The moving plate of a clean-air wafer stage, 150 a year, carries a 103 N head and, below, a linear motor that pulls down 190 N; it may sag 0.05 mm. In mm from the centre between its two 300 x 14 x 15 rails (backs y ±142), at their top face, it meets M6 threads every 50 at y ±136 and must press one rail inward; the 276 x 136 motor lies at y −6, top z 1. Above stand four 44 mm guide posts (±75, ±75), a central 63 mm voice coil and a head stand; a 34 x 12 encoder looks down at y −87, two M12 shock absorbers per end (y ±84, z −8) push 0.7 kN each, a cable chain joins behind, and fixed shoulders reach z −1 at y ±95 to ±111, rack clamps z 2.4 out to ±125, gears z 1.7 to ±131. Four M6 jack screws at (±88, ±103) let the plate down on the shoulders against the motor's pull, an M6 screw in the deck at each post's centre trims a lift spring, and a cable pillar stands on one rib with its M5 stud at (104, 118).

Sag decides the section. As a beam 272 mm long under about 300 N, a plain 8 mm aluminium deck sinks 300 x 272³ / (48 x 69 000 x 12 800) = 0.14 mm. Two ribs, 12 mm wide and 20 mm high, bring this to about 0.02 mm. They run across at x ±104, 1 mm clear of the posts.

A wall reaches down beside each rail. One backs its rail; the other stands 0.3 mm off, and six M4 set screws in it press the rail inward.

Four lugs under the deck hold the shock absorbers: 700 N x 9 mm / 768 mm³ = 8 MPa at the root. The underside is stepped up over the shoulders, clamps and gears, and a 37 x 15 mm opening lets the read head through.

The plate is milled on top first and then held by its ribs, so that both rail seats and the motor's seat come from one set-up. It is nickel plated.

The part in CadQuery (millimetres):

```python
"""Carriage. Heights count from the underside of the stage's fixed base, 36 below the rails' top face."""

import cadquery as cq
from math import cos, radians, sin


def polar(r, angle):
    return r * cos(radians(angle)), r * sin(radians(angle))


def bolt_circle(d, n, start=0):
    return [polar(d / 2, start + 360 * i / n) for i in range(n)]


def row(pitch, n):
    return [pitch * (i - (n - 1) / 2) for i in range(n)]


PITCH = {3: 0.5, 4: 0.7, 5: 0.8, 6: 1, 8: 1.25}
THREAD_DEPTH = {3: 8, 4: 10, 5: 12, 6: 14, 8: 14}
CLEAR = {3: 3.4, 4: 4.5, 5: 5.5, 6: 6.6}
COUNTERBORE = {4: (8, 4.4), 6: (11, 6)}
SINK = 2.24  # ISO 10642 head over thread diameter
SEAT_Z = 21
SHOULDER_IN, SHOULDER_OUT = 95, 111
STOP_X, STOP_Y = 226, 80
WINDOW_R = 6.5
CORNER_Y = SHOULDER_IN - WINDOW_R
SHOULDERS = row(SHOULDER_IN + SHOULDER_OUT, 2)
TRACK_Y = -6
RAIL_H = 15
PAIR_W = 31
RAIL_HOLE = 6
RAIL_PITCH = 50
RAIL_TOP, GUIDE_Z, GUIDE_Y = SEAT_Z + RAIL_H, SEAT_Z + RAIL_H / 2, SHOULDER_OUT + PAIR_W / 2
MOVING_Y = SHOULDER_OUT + PAIR_W - RAIL_HOLE
MODULE = 0.4
PINION_TEETH = 12
PINION_R = MODULE * PINION_TEETH / 2
RACK_W = 2.5
RACK_T = 1.5
RACK_BACK = PINION_R - MODULE + RACK_W
STROKE = 180
CAR_X = -STROKE / 2
CAR_L, CAR_W, CAR_Z, CAR_TOP = 300, 300, 22, 45
DECK_Z, RELIEF_IN, PRELOAD_GAP = 37, 109, 0.3  # underside
RELIEFS = [(GUIDE_Y + RACK_BACK + 0.2, RAIL_TOP + RACK_T + 0.5),  # outer edge and height: room for the pinion and the glued moving rack,
           (GUIDE_Y - 0.5, 39)]  # room for the rack holders
RIB_X, RIB_W, RIB_H, RIB_CHAMFER = 104, 12, 20, 9
CAR_HOLES = [(x, y) for y in (-MOVING_Y, MOVING_Y) for x in row(RAIL_PITCH, 6)]
BUMPER_D = 12
BUMPER_L = 18
BUMPER_Y = (STOP_Y + CORNER_Y) / 2
BUMPER_Z = 28
DOG_X, DOG_L, DOG_W, DOG_Z = STOP_X - STROKE / 2 - BUMPER_L, 16, 18, 19
JACK_X = 88
JACK_HOLES = [(x, y) for x in (-JACK_X, JACK_X) for y in SHOULDERS]
POCKET_W = 120
TRAY_W = 136
TRAY_HOLES = [(x, y) for x in row(250, 2) + row(76, 2) for y in row((TRAY_W + POCKET_W) / 2, 2)]
LEAD_X, LEAD_HOLE = 74, 10
HEAD_W = 12
HEAD_H = 11
EAR_L = 34
HEAD_GAP = 1
HEAD_ROOM = 3
HEAD_R = 2.5
SCALE_T = 2
SCALE_Y = -87
BRACKET_HOLES = row(47, 2)
BAR_X = -50
BAR_Y = -12
BAR_HOLES = row(12, 2)
STAND_Y = BAR_Y + SCALE_T + HEAD_GAP + HEAD_H
POSTS = [(x, y) for y in row(150, 2) for x in row(150, 2)]
POST_HOLES = bolt_circle(36, 3)
CAN_D = 63
CAN_BORE = 51
CAN_HOLES = bolt_circle((CAN_D + CAN_BORE) / 2, 3, 90)
PILLAR_Y = 118
SHELF_SCREWS = [-180, -152, -130]
SHELF_SCREW_Z = 40.5
UP = (True, True, False)


def shifted(points, dx=0, dy=0):
    return [(x + dx, y + dy) for x, y in points]


POST_SCREWS = [p for x, y in POSTS for p in shifted([(u, v) if x > 0 else (-u, -v) for u, v in POST_HOLES], x, y)]
BRACKET_SCREWS = [(x, SCALE_Y) for x in BRACKET_HOLES]
STAND_SCREWS = [(BAR_X + x, STAND_Y) for x in BAR_HOLES]

# Workplanes that the holes start from
TOP = cq.Workplane("XY", origin=(0, 0, CAR_TOP))
RIB_TOP = cq.Workplane("XY", origin=(0, 0, CAR_TOP + RIB_H))
UNDERSIDE = cq.Workplane(cq.Plane(origin=(0, 0, DECK_Z), xDir=(1, 0, 0), normal=(0, 0, -1)))  # local y is -Y
REAR = cq.Workplane("ZX", origin=(0, CAR_W / 2, 0))  # local points are (z, x)
DOG_END = cq.Workplane("YZ", origin=(DOG_X, 0, 0))


def channel(y0, y1, top):
    """Cutter over the whole length, from the bottom of the side walls up to top."""
    return cq.Workplane("XY", origin=(0, (y0 + y1) / 2, CAR_Z)).box(CAR_L, y1 - y0, top - CAR_Z, centered=UP)


def tapped(points, m):
    return points.cboreHole(round(m - PITCH[m], 1), m, THREAD_DEPTH[m], THREAD_DEPTH[m] + 3 * PITCH[m])


def counterbored(points, m, depth):
    bore_d, bore_depth = COUNTERBORE[m]
    return points.cboreHole(CLEAR[m], bore_d, bore_depth, depth)


def countersunk(points, m, depth):
    return points.cskHole(CLEAR[m], SINK * m, 90, depth)


wall = SHOULDER_OUT + PAIR_W
deck = CAR_TOP - DECK_Z

# Plate with two ribs
body = (
    cq.Workplane("XY", origin=(0, 0, CAR_Z))
    .box(CAR_L, CAR_W, CAR_TOP - CAR_Z, centered=UP)
    .copyWorkplane(TOP)
    .pushPoints([(-RIB_X, 0), (RIB_X, 0)])
    .box(RIB_W, CAR_W, RIB_H, centered=UP)
    .edges("|X and >Z")
    .chamfer(RIB_CHAMFER)
)

# Underside
body = body.cut(channel(-wall, wall + PRELOAD_GAP, RAIL_TOP))
body = body.cut(channel(-RELIEF_IN, RELIEF_IN, DECK_Z))
for y, z in RELIEFS:
    body = body.cut(channel(RELIEF_IN, y, z)).cut(channel(-y, -RELIEF_IN, z))

# Stop dogs
dogs = (
    cq.Workplane("XY", origin=(0, 0, DOG_Z))
    .rarray(2 * DOG_X - DOG_L, 2 * BUMPER_Y, 2, 2)
    .box(DOG_L, DOG_W, DECK_Z - DOG_Z, centered=UP)
)
body = body.union(dogs)

# Window for the reading head
window = (
    cq.Workplane("XY", origin=(0, SCALE_Y, DECK_Z))
    .rect(EAR_L + HEAD_ROOM, HEAD_W + HEAD_ROOM)
    .extrude(deck)
    .edges("|Z")
    .fillet(HEAD_R)
)
body = body.cut(window)

# Holes in the deck
body = counterbored(body.copyWorkplane(TOP).pushPoints(CAR_HOLES), 6, CAR_TOP - RAIL_TOP)
body = counterbored(body.copyWorkplane(TOP).pushPoints(shifted(TRAY_HOLES, dy=TRACK_Y)), 4, deck)
for points, m in ((STAND_SCREWS, 5), (POST_SCREWS, 4), (CAN_HOLES, 3)):
    body = countersunk(body.copyWorkplane(UNDERSIDE).pushPoints([(x, -y) for x, y in points]), m, deck)
body = (
    body.copyWorkplane(TOP)
    .pushPoints(BRACKET_SCREWS)
    .hole(3, deck)
    .pushPoints([(LEAD_X, TRACK_Y)])
    .hole(LEAD_HOLE, deck)
    .pushPoints(JACK_HOLES + POSTS)
    .hole(6, deck)
)

# Preload screws, bumpers, shelf and pillar
body = body.copyWorkplane(REAR).pushPoints([(GUIDE_Z, x) for x in row(RAIL_PITCH, 6)]).hole(4, CAR_W / 2 - wall)
body = (
    body.copyWorkplane(DOG_END)
    .pushPoints([(-BUMPER_Y, BUMPER_Z), (BUMPER_Y, BUMPER_Z)])
    .hole(BUMPER_D, 2 * DOG_X)
)
body = tapped(body.copyWorkplane(REAR).pushPoints([(SHELF_SCREW_Z, x - CAR_X) for x in SHELF_SCREWS]), 4)
body = tapped(body.copyWorkplane(RIB_TOP).pushPoints([(RIB_X, PILLAR_Y)]), 5)

result = body
```
